- Job: stop a balance's sliding glass door at the open end of its rail; moved aside with a finger, let the door roll out for cleaning. It must fall back by itself.
- Datum: axis of a headed pin, 2.5 mm thick, that points to the rear just behind the rail's end.
- The door's last roller, a steel bearing 7 mm across and 2 mm wide, arrives 9.2 mm below the pin. It spans 1.5 to 3.5 mm inboard of it.
- The door's plastic carrier passes from 3.6 mm inboard of the pin. This part may not touch it.
- The pane passes below, its top edge 15.7 mm under the pin.
- A cap's top surface lies 3.5 mm above the pin, and nothing should stand above it at rest.
- Load: 20 N from a hand that pulls the door against the stop.
- Wiped with ethanol. Two per balance, 6,000 a year.

A flat tab that hangs from its pin needs no spring: gravity returns it. I cut it from 1.5 mm brass on the laser. Brass is heavy for its size, does not rust and is softer than the bearing that strikes it.

The width is the tight choice. At 6 mm, the tab reaches 3 mm inboard of the pin. It catches 1.5 mm of the roller's 2 mm width and still clears the carrier by 0.6 mm.

It hangs 14 mm down, well past the roller's centre, and ends 1.7 mm above the pane. The top is a 3 mm radius round the pin, so it stays 0.5 mm under the cap's surface. The lower corners are rounded to 1.5 mm.

The hole is 2.75 mm, which lets the tab swing freely. Where it leaves the pin's 4.6 mm head, 20 N bends it with 20 x 6.9 / (6 x 1.5² / 6) = 61 MPa, modest for brass.

The model, in CadQuery:

```python
"""Door latch. Hangs behind the rail and stops the rear roller; swung aside, it lets the door roll out."""

import cadquery as cq

SHEET = 1.5
RAIL_Z = 333
LATCH_PIN = 2.5
LID_Z = 350
KNUCKLE = 3
HINGE_Z = LID_Z - KNUCKLE

drop = HINGE_Z - RAIL_Z

result = (
    cq.Workplane("XY")
    .moveTo(3, 0)
    .threePointArc((0, 3), (-3, 0))
    .lineTo(-3, -drop)
    .lineTo(3, -drop)
    .close()
    .extrude(SHEET)
    .edges("|Z")
    .edges("<Y")
    .fillet(1.5)
    .faces(">Z")
    .workplane(origin=(0, 0, 0))
    .hole(LATCH_PIN + 0.25)
)
```
